Forty of these stand between the iron housing of a robot reducer and its two hardened cycloid discs, and pass the whole torque. At 3,000 reducers that is 120,000 a year.

Each lies in a half-round groove of 13 mm diameter, parallel to the reducer's axis. Bearing rings close both ends of the groove, 51 mm apart, and overlap it by 2.5 mm. The discs' lobes roll over the exposed half, one disc on each half of the length.

With ideal sharing, the worst pin takes about 5.6 kN from a disc at starting torque; clearances will push that up. Grooves and lobes vary by microns from one housing to the next, and the joint may have only one arc minute of backlash in all. Gear oil, up to 60 °C.

Line contact with hardened lobes decides the material: bearing steel 100Cr6, hardened through to 61 HRC. A plain cylinder is enough, because the groove, the lobes and the bearing rings hold it in place.

At 120,000 a year the blanks are cropped and squared up cold from wire, with little waste, then hardened and ground centreless.

The nominal diameter is 12.996 mm, 0.004 under the groove. Pins are ground in steps of 0.002 mm, and each housing gets the grade that suits its discs. That is cheaper than holding every groove and lobe to the same micron.

The length is 50.8 mm, which leaves 0.2 mm between the bearing rings, so the pin can turn without being clamped. Chamfers of 0.5 mm ease it into the groove and still leave a flat end for the rings to hold.

CAD program (build123d, mm):

```python
"""Ring pin."""

import functools
from build123d import *

GROOVE_D = 13
PIN_D = GROOVE_D - 0.004  # the nominal grade: pins are ground in steps of 0.002, and their grade sets the play of each housing and pair of discs
EDGE = 0.5  # broken edge
ROOM_LOW, ROOM_W = 12, 50  # the discs' room between the carrier's halves
ROOM_HIGH = ROOM_LOW + ROOM_W
SET_BACK = 0.5  # of each main bearing from that room, more than its width tolerance of 0.35
LAND_LOW, LAND_HIGH = ROOM_LOW - SET_BACK, ROOM_HIGH + SET_BACK  # the pin ring
LAND_W = LAND_HIGH - LAND_LOW
DISC_PLAY = 0.1
PIN_L = LAND_W - 2 * DISC_PLAY
UP = (Align.CENTER, Align.CENTER, Align.MIN)


@functools.cache
def make_ring_pin():
    # Lies half sunk in a groove of the housing
    with BuildPart() as pin:
        Cylinder(PIN_D / 2, PIN_L, align=UP)
        chamfer(pin.edges().filter_by(GeomType.CIRCLE), EDGE)
    return pin.part


result = make_ring_pin()
```
